Cover the right side and front right corner of a robot's cabinet. Datum: floor level at the cabinet's centre, x forward, y left.

The outside must follow the cabinet's outline: y −199 at x 0, bowing in to y −194.9 at x 174, then a corner of radius 70 about (171, −125). It runs from x −162.5 round to y −109, where the end panel's 10 mm lap passes behind it.

Below, a skirt's edge ends at z 270; above, a cap's rim begins at z 912. There is room behind both. Behind the panel are:
- a steel flange at y −184 with M3 threads at x −90 and 110, z 259, hidden later by the skirt
- two level stays, edges at y −186.5, z 488 and 712, from x −18 forward
- a trim plate near x −160, reaching to y −191.8
- the upper door's arm, which passes through a notch in the trim plate and slides up and down between z 321 and 693: outer face at y −190, screw heads to y −192.4, from the door forward to x −38

Luggage trolleys bump it. No fixings may show. With the skirts off, it must come away without the other panels, and it must take a new colour for each contract. 2,000 a year.

A bowed face 640 mm high with hidden fixings suits a moulded ABS skin, 3 mm thick. The face is smooth and unbroken, so coloured film can be laid on it and changed.

The panel hooks in at the top. A tongue 14 mm high, tapered over its last 5 mm, slides up behind the cap's rim. A 6 mm tongue drops behind the skirt. Two tabs reach down to the flange, with their screws in shallow cups that the skirt hides. The screw holes are upright slots with 3 mm of run, because a moulding this long varies in length.

Trolley knocks are passed on by three upright ribs at x −15, 55 and 125. They end at y −187, 0.5 mm from the stays, so the skin gives slightly and is then backed. The ribs are only 1.8 mm thick, which limits sink marks on the face.

The skin's rear 147 mm, from x −15 back, has no rib, because the upper door's arm slides there. A knock can press the skin onto the arm: the gap is 2.5 mm at the rear edge and 3.4 mm over the arm's screw heads. The first mouldings must be pushed in there while the door runs.

The tongues stop about 12 mm short of the rear edge to clear the trim plate.

CAD program (CadQuery, mm):

```python
"""Right panel."""

import math
import cadquery as cq

CORNER_X, CORNER_Y, CORNER_R = 171, 125, 70
CABINET = (CORNER_X, CORNER_Y, CORNER_R, 3, 2.7)
WALL = 3
DRAFT = 0.7
SHUT_OFF = 3  # the lean of an edge at which the halves of a mould close on each other
GAP = 0.5  # half of a joint line
SKIRT_Z1 = 270
RIM_Z0 = 912
DOOR_EDGE_X = -163
END_PANEL_Y = 108
TONGUE = 3.5
TONGUE_H = 6
TOP_TONGUE_H = 14
TONGUE_LEAD = 5
TONGUE_SHORT = 12
PANEL_Z0, PANEL_Z1 = SKIRT_Z1 + GAP, RIM_Z0 - 3 * GAP
TAB_Z, TAB_W, TAB_D, TAB_SLOT = 259, 26, 15, 3
SIDE_TABS = (-90, 110)
SIDE_RIBS = (-15, 55, 125)
RIB_T = 1.8
SIDE_RIB_Y = 187
RIB_Z0 = 303
RIB_Z1 = 897
JAMB_Y1 = 191.8
DECK_Y = 184
CLEAR = {3: 3.4, 4: 4.5, 5: 5.5, 6: 6.6}  # ISO 273, medium
LEFT = (0, 1, 0)


def tan(degrees):
    return math.tan(math.radians(degrees))


def plan_points(inset):
    """The end's apex; start, middle and end of the corner; and the side's apex."""
    x, y, r, end_bow, side_bow = CABINET
    a, m, b = (
        (x + (r - inset) * math.cos(math.radians(turn)), y + (r - inset) * math.sin(math.radians(turn)))
        for turn in (end_bow, 45, 90 - side_bow)
    )
    return a[0] + a[1] * tan(end_bow / 2), a, m, b, b[1] + b[0] * tan(side_bow / 2)


def plan(inset, z):
    """The outline from above, set in by inset."""
    nose, (ax, ay), (mx, my), (bx, by), flank = plan_points(inset)
    return (
        cq.Workplane("XY", origin=(0, 0, z))
        .moveTo(ax, -ay)
        .threePointArc((nose, 0), (ax, ay))
        .threePointArc((mx, my), (bx, by))
        .threePointArc((0, flank), (-bx, by))
        .threePointArc((-mx, my), (-ax, ay))
        .threePointArc((-nose, 0), (-ax, -ay))
        .threePointArc((-mx, -my), (-bx, -by))
        .threePointArc((0, -flank), (bx, -by))
        .threePointArc((mx, -my), (ax, -ay))
        .close()
    )


def prism(inset, z0, z1):
    return plan(inset, z0).extrude(z1 - z0)


def drafted(inset, z0, z1, angle=1):
    """The cabinet's outline, drawn in toward the top by the angle."""
    wires = [plan(inset + (z - z0) * tan(angle), z).val() for z in (z0, z1)]
    return cq.Workplane(obj=cq.Solid.makeLoft(wires, True))


def block(x0, x1, y0, y1, z0, z1):
    return cq.Workplane("XY", origin=(x0, y0, z0)).box(x1 - x0, y1 - y0, z1 - z0, centered=False)


def slab(points, z0, z1):
    """An upright polygon from z0 to z1."""
    return cq.Workplane("XY", origin=(0, 0, z0)).polyline(points).close().extrude(z1 - z0)


def boss(point, way, d, length, draft=1):
    """A round boss with draft: d across at the point, which is its free end, and growing along the way."""
    return cq.Workplane(
        obj=cq.Solid.makeCone(d / 2, d / 2 + length * tan(draft), length, cq.Vector(*point), cq.Vector(*way))
    )


def rib(at, tip, root, z0, z1, t=RIB_T, draft=DRAFT):
    """A drafted upright rib: its middle at the first coordinate, from tip to root in the second."""
    half, grow = t / 2, abs(root - tip) * tan(draft)
    return slab([(at - half + grow, tip), (at + half - grow, tip), (at + half, root), (at - half, root)], z0, z1)


def panel_shell(tabs):
    """The skin of the fixed panels all round, with a tongue behind the skirt and a tapered one behind the top cap's rim."""
    tip = PANEL_Z1 + TOP_TONGUE_H
    shell = prism(TONGUE, PANEL_Z0 - TONGUE_H, tip - TONGUE_LEAD).union(drafted(TONGUE, tip - TONGUE_LEAD, tip, 12))
    for tab in tabs:
        shell = shell.union(prism(TONGUE, TAB_Z - 10, PANEL_Z0).intersect(tab))
    return (
        shell.union(prism(0, PANEL_Z0, PANEL_Z1))
        .cut(prism(WALL, PANEL_Z0 + WALL, PANEL_Z1 - WALL))
        .cut(prism(TONGUE + WALL, 200, tip - TONGUE_LEAD))
        .cut(drafted(TONGUE + WALL, tip - TONGUE_LEAD, tip + 1, -6))
    )


def tab_slots(y, tabs):
    """Upright slots for a panel's screws, which take up the scatter of its length."""
    return (
        cq.Workplane("XZ", origin=(0, y, 0))
        .pushPoints([(u, TAB_Z) for u in tabs])
        .slot2D(TAB_SLOT + CLEAR[3], CLEAR[3], 90)
        .extrude(10, both=True)
    )


def side_cups(grow):
    """The cups in which the side panel's screws sit, grown by a wall."""
    return [boss((x, DECK_Y + WALL - grow, TAB_Z), LEFT, TAB_D - 2 * (WALL - grow) * 0.8, 14) for x in SIDE_TABS]


def jamb_room():
    """The side panel's tongues stop short of the jamb, at a leaning end."""
    x, y = DOOR_EDGE_X + TONGUE_SHORT, JAMB_Y1
    lean = 30 * tan(2 * SHUT_OFF)
    return slab([(-260, y - 30), (x + lean, y - 30), (x - lean, y + 30), (-260, y + 30)], 200, 1000)


def make_left_panel():
    panel = (
        panel_shell([block(x - TAB_W / 2, x + TAB_W / 2, 170, 210, 200, 300) for x in SIDE_TABS])
        .intersect(block(DOOR_EDGE_X + GAP, 260, END_PANEL_Y + 2 * GAP, 230, 0, 1000))
        .cut(jamb_room().cut(block(-260, 0, 0, 230, PANEL_Z0, PANEL_Z1)))
        .cut(jamb_room().intersect(prism(WALL, 200, 950)))
    )
    for x in SIDE_RIBS:
        panel = panel.union(rib(x, SIDE_RIB_Y, 200, RIB_Z0, RIB_Z1).intersect(prism(1, 200, 950)))
    for cup in side_cups(WALL):
        panel = panel.union(cup.intersect(prism(TONGUE + 1, 200, 300)))
    for cup in side_cups(0):
        panel = panel.cut(cup)
    return panel.cut(tab_slots(DECK_Y, SIDE_TABS))


result = make_left_panel().mirror("XZ")
```
